- Holds one end of a class H cartridge fuse in a 30 A, 575 V switch and carries its current. The fuse is pushed in and pulled out by hand from above.
- The fuse is 127 mm long with 20.6 mm ferrules. A clip sits at each end, their screws 114 mm apart, so a centred fuse ends 6.5 mm outward of each screw. It must not slide out endways.
- The clip sits on a flat copper strap. Its M5 screw has an 11 mm spring washer; washer and head together stand 4.9 mm above the clip's foot.
- The base has two ribs, 7.2 mm apart, from 9.5 to 13 mm inward of the screw. Tightening must not turn the clip.
- Poles are 76 mm apart and need 25 mm of air between them.
- Indoors, no maintenance beyond retightening.
- Quantity: 12,000 a year.

A fuse clip must be spring and conductor at once, which is why it is phosphor bronze, 1 mm thick and tinned. At 12,000 a year a progressive die pays.

Each leaf is curved to the ferrule's own 10.3 mm radius but stands 0.8 mm too far in, so the fuse spreads it and is gripped. Above the ferrule's middle the leaves close to about 17 mm, which keeps the fuse from lifting out, then flare to 21.8 mm to guide the next one in. Over the lips the clip is 23.5 mm wide.

The two leaves are 13 mm wide, together 26 mm², so they carry 30 / 26 = 1.2 A/mm². The fuse's axis lies 21 mm above the seat, which leaves 4.8 mm between ferrule and screw head.

A 7 mm tongue between the base's ribs stops the clip turning. At the outer end a 6 mm wide tab stands up 7.75 mm from the screw, 1.25 mm beyond a centred fuse, and overlaps the ferrule's end by 3.3 mm. The tab's bend has an inside radius of 2 mm, so it starts 5.75 mm from the screw's axis and clears the washer, which reaches 5.5 mm. With a radius of 3 mm it would start at 4.75 mm, and the washer's rim would ride about 0.1 mm up the bend and not lie flat.

CAD program (build123d, mm):

```python
"""Fuse clip."""

from math import cos, radians, sin, tan
from build123d import *

M5_HOLE = 5.5
BRONZE = 1
FERRULE_D, FUSE_H, CLIP_LENGTH, CLIP_PINCH = 20.6, 21, 13, 0.8  # fuses to UL 248 class H, 30 A, 600 V
CLIP_TONGUE = (7, 13)


def polar(r, angle):
    return r * cos(radians(angle)), r * sin(radians(angle))


def bent(plane, points, t, radii, width):
    """A strip on the left of the line through the points, with these inside radii."""
    here, *corners = map(Vector, points)
    radii = radii if isinstance(radii, list) else [radii] * len(corners)
    with BuildPart() as strip:
        with BuildSketch(plane):
            with BuildLine():
                for corner, beyond, r in zip(corners, corners[1:], radii):
                    into, out = (corner - here).normalized(), (beyond - corner).normalized()
                    setback = (r + t * (into.cross(out).Z > 0)) * tan(radians(into.get_angle(out) / 2))
                    Line(here, corner - into * setback)
                    here = TangentArc(corner - into * setback, corner + out * setback, tangent=into) @ 1
                Line(here, corners[-1])
                offset(amount=t, side=Side.LEFT)
            make_face()
        extrude(amount=width / 2, both=True)
    return strip.part


def both_legs(leg):
    return [(-x, z) for x, z in reversed(leg)] + leg


def patch(x0, x1, y0, y1, r=0, mode=Mode.ADD):
    """A rectangle from edge to edge in the open sketch."""
    with Locations(((x0 + x1) / 2, (y0 + y1) / 2)):
        size = abs(x1 - x0), abs(y1 - y0)
        return RectangleRounded(*size, r, mode=mode) if r else Rectangle(*size, mode=mode)


lean, wrap, seat = 6.5, 22.5, FERRULE_D / 2
belly = Vector(-CLIP_PINCH, FUSE_H) + polar(seat / cos(radians(wrap / 2)), wrap / 2 - lean)
heel = Vector(belly.X - (belly.Y - BRONZE) * tan(radians(lean)), BRONZE)
neck = belly + polar(5.5, 90 + wrap - lean)
leg = [(p.X, p.Y) for p in (heel, belly, neck, neck + polar(5.5, 60))]
with BuildPart() as clip:
    add(bent(Plane.XZ, both_legs(leg)[::-1], BRONZE, [2, seat, 2, 2, seat, 2], CLIP_LENGTH))
    with BuildSketch():
        patch(-4.2, 4.2, 4.2, CLIP_LENGTH)
    extrude(amount=BRONZE, mode=Mode.SUBTRACT)
    with BuildSketch():  # keeps the clip from turning
        patch(-CLIP_TONGUE[0] / 2, CLIP_TONGUE[0] / 2, -CLIP_TONGUE[1], 0)
    extrude(amount=BRONZE)
    add(bent(Plane.YZ, [(0, 0), (8.75, 0), (8.75, 14)], BRONZE, 2, 6))  # end stop for a fuse 127 long; its bend clears the washer
    Hole(M5_HOLE / 2)

result = clip.part
```
